Each suspension arm of a tracked vehicle is held down by a coil spring, and both ends of every spring need a seat. One design should serve all 3,200 places a year.

- Springs: 38 mm outside and 112 mm long as fitted. There are two kinds, 24 and 26 mm inside.
- Below, the seat stands on the straight edge of a 12 mm thick steel arm. Above, it hangs under a 10 mm steel plate with a 9 mm hole in line with the spring. These two faces are 128 mm apart.
- The arm tilts by up to 14 degrees, and the spring must not jump off.
- Load: about 3.3 kN at full bump.
- The spring has to come out for replacement without cutting.
- Mud, water and stones.

Of the 128 mm between arm and plate the spring takes 112, so each seat is a disc 8 mm thick. It is 38 mm wide, like the spring, so the whole end coil is carried.

A 23 mm spigot stands 12 mm into the coil. It fits inside both kinds of spring, with 0.5 mm to spare on each side in the tighter one, and holds the end coil when the arm tilts. Its 2 mm chamfer guides the spring on.

An M8 thread runs through the middle. The upper seat is screwed to the plate. With the spring squeezed by 12 mm and that screw undone, both come out. The lower seat is welded to the arm, which is why I choose S355. There the disc overhangs the 12 mm edge, but bending stays under 20 MPa at 3.3 kN.

All shapes are round, so the part is turned from 40 mm bar and parted off.

The part in build123d (millimetres):

```python
"""Spring seat."""

from build123d import *

SPRING_D = 38
SEAT_T = 8


def outline(corners, blend=fillet):
    """A face through the corners; a third number is the radius there."""
    with BuildSketch() as sketch:
        Polygon(*[corner[:2] for corner in corners], align=None)
        for x, y, size in (corner for corner in corners if len(corner) > 2):
            blend(sketch.vertices().sort_by_distance((x, y, 0))[0], size)
    return sketch.sketch


def lathe(corners, mode=Mode.ADD):
    """Revolves a half section (radius, z) about z; a third number is the chamfer there."""
    revolve(Plane.XZ * outline(corners, chamfer), Axis.Z, mode=mode)


with BuildPart() as seat:
    lathe([(4, 0), (SPRING_D / 2, 0, 0.5), (SPRING_D / 2, SEAT_T, 0.5), (11.5, SEAT_T), (11.5, SEAT_T + 12, 2), (4, SEAT_T + 12)])

result = seat.part
```
